- A toddler presses this piece with thumb or palm to push a toy drill's spindle down.
- Datum: the spindle's axis and its upper end.
- Spindle: 11.6 mm thick, with a bore of 7.2 mm at the top that narrows slightly downward. The two become one piece.
- The drill arm has a slot, open at the top, through which the button moves: from 5.3 mm in front of the axis to 21.8 behind it, 10.2 wide.
- Stroke: 5 mm. A ledge 1.2 mm thick crosses the slot 9.5 mm behind the axis; its top lies 2.15 below the datum, and the button may land on it.
- Load: 90 N downward, anywhere on top.
- Must be easy to find by touch and have no sharp edges.
- 100,000 a year.

Most of the button lies behind the spindle, so a press tends to tip it. I put the crest 11 mm behind the axis, almost over the ledge, and let the button land there. Its underside is 3 mm above the spindle's end, so it lands after 5.15 mm, right at the end of the stroke, where a press behind the axis tips it on to the ledge. Shared evenly, the two 1.4 mm side walls then carry at most 90 / (2 x 1.4 x 1.2) = 27 MPa, which ABS bears.

It is moulded in ABS as a hollow piece, 26.5 x 9.6 mm, which leaves 0.3 mm all round in the slot. The top follows an arc of 18.6 mm radius with rounded ridges 0.9 deep, which a thumb finds easily. The four upright corners are R1.8. The rim of the top is rounded by 1 mm all round: left square, it would be a sharp edge under the thumb along both sides, which the brief forbids. The wall behind it stays at least 1.4 mm thick.

A spigot of 7.1 mm reaches 8 mm into the spindle's bore and is glued there. It is cored to about 4.7 mm, so that it doesn't sink. The front end, ahead of the axis, stays solid.

The model, in build123d:

```python
"""Drill button. The ridged green top piece. The spindle's axis stands at x = 20, y = 0, with its upper end at z = 168; +x points behind it, and z is up."""

import math
from build123d import *

DRAFT = 1
FINE = 0.6
SPINDLE_X = 20
SPINDLE_TOP = 168
SPINDLE_BORE = 7.2
BUTTON_AT, BUTTON_R, BUTTON_HALF, BUTTON_FRONT, BUTTON_REAR = (31, 167.5), 18.2, 4.8, 15, 41.5


def tan(angle):
    return math.tan(math.radians(angle))


def polar(radius, angle, about=(0, 0)):
    return about[0] + radius * math.cos(math.radians(angle)), about[1] + radius * math.sin(math.radians(angle))


def outline(*corners):
    """A polygon through corners (x, y), or (x, y, radius) where they are rounded."""
    with BuildSketch() as sketch:
        Polygon(*[c[:2] for c in corners], align=None)
        for x, y, radius in (c for c in corners if len(c) > 2 and c[2]):
            fillet(sketch.vertices().sort_by_distance((x, y, 0))[0], radius)
    return sketch.face()


def slab(x0, x1, y0, y1, radius=0):
    return outline((x0, y0, radius), (x1, y0, radius), (x1, y1, radius), (x0, y1, radius))


def disc(at, diameter):
    with BuildSketch() as sketch:
        with Locations(Pos(*at[:2]) * Rot(0, 0, 90)):
            Circle(diameter / 2)
    return sketch.face()


def belt(*wheels, grow=0):
    """The outline of a belt laid anticlockwise round wheels (x, y, radius); a negative radius is a hollow."""
    wheels = [(x, y, r + grow) for x, y, r in wheels]
    normals = [math.degrees(math.atan2(b[1] - a[1], b[0] - a[0]) - math.acos((a[2] - b[2]) / math.dist(a[:2], b[:2])))
               for a, b in zip(wheels, wheels[1:] + wheels[:1])]
    with BuildSketch() as sketch:
        with BuildLine():
            for k, wheel in enumerate(wheels):
                start, end, after = normals[k - 1], normals[k], wheels[(k + 1) % len(wheels)]
                wrap = (end - start) % 360 if wheel[2] > 0 else -((start - end) % 360)
                ThreePointArc(*[polar(wheel[2], start + wrap * part, wheel) for part in (0, 0.5, 1)])
                Line(polar(wheel[2], end, wheel), polar(after[2], end, after))
        make_face()
    return sketch.face()


def cog(at, radius, teeth, depth, tip, root, turn=0):
    """A wheel with rounded teeth; tip and root are the radii of tooth and gap."""
    return belt(*[wheel for k in range(teeth) for wheel in (
        (*polar(radius - tip, turn + 360 * k / teeth, at), tip),
        (*polar(radius - depth + root, turn + 360 * (k + 0.5) / teeth, at), -root))])


def inset(sketch, amount):
    if not amount:
        return sketch
    if len(sketch.edges()) == 1:
        return disc(tuple(sketch.edge().arc_center), 2 * (sketch.edge().radius - amount))
    with BuildSketch() as smaller:
        add(Face(sketch.outer_wire().offset_2d(-amount, kind=Kind.INTERSECTION)))
    return smaller.face()


def drafted(sketch, root, tip, edge=0, draft=DRAFT, wall=0):
    """The sketch drawn from height root to tip, with draft and a rounded far edge; with wall."""
    with BuildPart() as feature:
        extrude(inset(sketch, wall), amount=abs(tip - root) - wall, dir=(0, 0, 1), taper=draft)
        if edge > wall:
            fillet(feature.faces().sort_by(Axis.Z)[-1].edges(), edge - wall)
    return Pos(0, 0, root) * (feature.solid() if tip > root else feature.solid().mirror(Plane.XY))


def rising(sketch, root, tip, draft=FINE):
    """As drafted, but the sketch is the section at the tip."""
    return drafted(inset(sketch, -abs(tip - root) * tan(draft)), root, tip, draft=draft)


def straight(sketch, z0, z1):
    return drafted(sketch, z0, z1, draft=0)


def across(sketch, y0, y1):
    """A profile in x and z, extruded along y."""
    return Plane.XZ.location * straight(sketch, -y1, -y0)


def post(at, root, tip, diameter):
    return rising(disc(at, diameter), root, tip)


def cut(*features):
    add(list(features), mode=Mode.SUBTRACT)


def keep(feature):
    add(feature, mode=Mode.INTERSECT)


def form(wall):
    with BuildPart() as body:
        add(across(cog(BUTTON_AT, BUTTON_R + 0.4, 14, 0.9, 2.6, 4, turn=6) if not wall else disc(BUTTON_AT, 2 * (BUTTON_R - 0.5 - wall)), -8, 8))
        keep(drafted(slab(BUTTON_FRONT, BUTTON_REAR, -BUTTON_HALF, BUTTON_HALF, 1.8), SPINDLE_TOP + 3, 192, 0, DRAFT, wall))
        if not wall:  # the rim of the top, under the thumb: those edges of the sides that don't reach down to the underside
            sides = [face for face in body.faces() if face.bounding_box().min.Z < SPINDLE_TOP + 4]
            fillet([edge for face in sides for edge in face.edges() if edge.bounding_box().min.Z > SPINDLE_TOP + 4], 1)
    return body.part

with BuildPart() as room:
    add(form(1.4))
    cut(post((SPINDLE_X, 0), 190, SPINDLE_TOP, 8.4), straight(slab(0, SPINDLE_X, -9, 9), SPINDLE_TOP, 190))
with BuildPart() as button:
    add(form(0))
    cut(room.part)
    add([post((SPINDLE_X, 0), SPINDLE_TOP + 3, SPINDLE_TOP, 8.3), drafted(disc((SPINDLE_X, 0), SPINDLE_BORE - 0.1), SPINDLE_TOP, SPINDLE_TOP - 8, draft=FINE)])
    cut(post((SPINDLE_X, 0), SPINDLE_TOP - 9, 178, 4.4))

result = button.part
```
